At the tip of each swinging track arm a toothed wheel turns on a fixed stub. Its outer end is open, and mud, grit and water would reach the bearings. Close it, and keep the bearings from creeping out. There are four wheels per robot, 400 a year.

Measure from the wheel's outer face. The bearings sit in a 47 mm bore, and the outer ring of the last one ends 3 mm below the face. The stub doesn't turn. It is 25 mm in diameter, ends 1 mm beyond the face, and carries a circlip 31 mm across. Round the bore the wheel has a flat 72 mm hub with four M4 threads on a 60 mm circle. The closure turns with the wheel and will scrape along kerbs and steps.

The cap turns and the stub doesn't, so it must touch only the wheel and the bearing's outer ring. I turn it from 6061 bar and hard anodise it against scraping.

A 46.9 mm spigot, 3 mm long, centres it in the bearing bore and ends level with the outer ring, which it backs up. The flange is 72 mm across, the full width of the wheel's hub, and 4 mm thick. Four 4.5 mm holes take M4 screws. In plain holes even low button heads would stand 2.2 mm proud and meet the kerb before the anodised face does. So the holes are countersunk at 90 degrees to 9 mm, for countersunk M4 x 12 screws that lie flush. The countersinks reach 34.5 mm from the axis, just where the 0.5 mm chamfer of a 70 mm flange would begin. At 72 mm the flange keeps 1 mm of face outside them.

Inside, a 41 mm pocket clears the 31 mm circlip by 5 mm all round. Its floor lies 2 mm beyond the wheel's face. That leaves 1 mm to the end of the stub and a closed wall of 2 mm outside. A through hole with a separate lid would add a joint for water to enter. Water would creep through a bare metal joint under the flange too. So the cap is fitted with a thin ring of flange sealant on the wheel's face, between the bore and the screws. The ring must be renewed whenever the cap comes off.

The model, in CadQuery:

```python
"""Tip cap."""

import cadquery as cq

LEAD_IN = 0.5
CLEAR = {3: 3.4, 4: 4.5, 5: 5.5, 6: 6.6, 8: 9, 10: 11}
SINK = {4: 9}  # mouth of a 90 degree countersink
B6005_OUTSIDE = 47
B6005_WIDTH = 12
TRACK_W = 36
HUB_RELIEF = 42
TIP_SINK = 6
TIP_LIP = 3
TIP_PCD = 60
TIP_CAP_D = 72

spigot = TRACK_W - 2 * B6005_WIDTH - TIP_SINK - TIP_LIP

# Fitted with a thin ring of flange sealant between the bore and the screws
cap = (
    cq.Workplane("XY")
    .circle(TIP_CAP_D / 2)
    .extrude(4)
    .edges("%CIRCLE")
    .chamfer(LEAD_IN)
    .faces("<Z")
    .workplane()
    .circle((B6005_OUTSIDE - 0.1) / 2)
    .extrude(spigot)
    .faces("<Z")
    .edges()
    .chamfer(LEAD_IN)
    .faces("<Z")
    .workplane()
    .hole(HUB_RELIEF - 1, spigot + 2)
    .faces(">Z")
    .workplane()
    .polarArray(TIP_PCD / 2, 0, 360, 4)
    .cskHole(CLEAR[4], SINK[4], 90)
)

result = cap
```
